In a pool cleaner that walks on two rocking pods, each pod's shaft passes out through the side wall of the body and needs a replaceable bearing there, under water and without grease; 200,000 are needed a year. Measured outward from the wall's outer face, the wall runs from −5.35 to 0 mm, the lever on the shaft begins at −5.5 mm and the pod's flat inner face stands at +3 mm, while the shaft, moulded in polypropylene with 30% glass fibre, is 15 mm across at the lever and 0.16 mm less at the pod. The wall's window is a 30 mm round with flats 20.4 mm apart at top and bottom; the shaft rocks 2.6° each way ten times a second with up to 80 N across it, and the bearing goes in from outside before the pod.

Eighty newtons on a 15 mm shaft over 7.6 mm of length is only 0.7 MPa, so wear and grit matter more than strength. Acetal runs on the shaft in plain water, and a moulded piece needs no finishing. Once the shaft's skin is worn, its glass fibres can scour the bore, so the bushing's life has still to be tried on a moulded shaft in gritty water.

The bore narrows from 15.3 to 15.14 mm outward. The shaft tapers the same way, so the clearance stays near 0.3 mm while the core still draws.

The body copies the window, 0.15 mm smaller, and its flats stop it turning. It is straight for 2.9 mm to fit, then tapers at 12° so that it finds its way in. A flange 2.4 mm thick rests on the wall, and the pod's face 0.6 mm beyond keeps the bushing in without a fastener. The inner end stops 0.3 mm short of the lever. Two pockets beside the bore keep the section from being thick where the window is widest.

The model, in build123d:

```python
"""Side bushing. Its own z runs outward from the lower body's wall. Its flats keep it from turning, and the pod keeps it in."""

import math
from build123d import *

DRAFT, FINE = 1, 0.6  # degrees: walls; ribs and bores
PLAY = 0.3  # between mouldings that pass each other
SLIP, LAND = 0.15, 2.9  # a close clearance, and the length that is left without draft for a fit
SIDE_X = 53
FRAME_X = 47.5
JOURNAL_D = 15
BUSHING_D, BUSHING_FLATS = 30, 20.4


def tan(degrees):
    return math.tan(math.radians(degrees))


def polar(r, degrees, about=(0, 0)):
    return about[0] + r * math.cos(math.radians(degrees)), about[1] + r * math.sin(math.radians(degrees))


def remove(*solids):
    add(list(solids), mode=Mode.SUBTRACT)


def outline(corners):
    """A face through corners (x, y) or (x, y, radius)."""
    face = Face(Wire.make_polygon([c[:2] for c in corners]))
    for x, y, r in (c for c in corners if len(c) > 2 and c[2] > 0):
        face = face.fillet_2d(r, [face.vertices().sort_by_distance((x, y, 0))[0]])
    return face if face.normal_at().Z > 0 else -face


def oblong(xs, ys, r=0):
    return outline([(xs[0], ys[0], r), (xs[1], ys[0], r), (xs[1], ys[1], r), (xs[0], ys[1], r)])


def about(middle, width):
    return middle - width / 2, middle + width / 2


def prism(sketch, z0, z1, draft=DRAFT):
    """The sketch at z0, drawn to z1; it narrows on the way by the draft."""
    face = sketch.faces()[0]
    face, way = face if face.normal_at().Z > 0 else -face, Vector(0, 0, abs(z1 - z0))
    solid = Solid.extrude_taper(face, way, draft) if draft else Solid.extrude(face, way)
    return (solid if (solid.center().Z > 0) == (z1 > z0) else solid.mirror(Plane.XY)).translate((0, 0, z0))


def post(at, d, z0, z1, draft=FINE):
    """A boss, pin or hole of diameter d at z0; it narrows toward z1 by the draft."""
    height, plane = abs(z1 - z0), Plane((*at, z0), x_dir=(3, 2, 0), z_dir=(0, 0, z1 - z0))
    return Solid.make_cone(d / 2, d / 2 - height * tan(draft), height, plane) if draft else Solid.make_cylinder(d / 2, height, plane)


def disc(r, at=(0, 0)):
    return Face(Wire.make_circle(r, Plane((*at, 0))))


def flatted(d, flats):
    """A round with two flats."""
    return (disc(d / 2) & oblong(about(0, 2 * d), about(0, flats))).faces()[0]


def sector(radii, middle, angle):
    """A piece of a ring, this many degrees wide about its middle."""
    inner, outer = ([polar(r, middle + k * angle / 2) for k in (-1, 0, 1)] for r in radii)
    return Face(Wire([Edge.make_three_point_arc(*outer), Edge.make_line(outer[2], inner[2]), Edge.make_three_point_arc(*inner[::-1]), Edge.make_line(inner[0], outer[0])]))


inner_z = FRAME_X + PLAY - SIDE_X
with BuildPart() as bushing:
    add(prism(flatted(BUSHING_D + 4, BUSHING_FLATS + 4), 0, 2.4))
    add(prism(flatted(BUSHING_D - SLIP, BUSHING_FLATS - SLIP), 0, -LAND, 0))
    add(prism(flatted(BUSHING_D - SLIP, BUSHING_FLATS - SLIP), -LAND, inner_z, 12))
    remove(post((0, 0), JOURNAL_D + PLAY, inner_z, 2.4))
    remove(*(prism(sector((JOURNAL_D / 2 + 2.3, BUSHING_D / 2 - 2.3), angle, 64), inner_z, 0, FINE) for angle in (0, 180)))

result = bushing.part
```
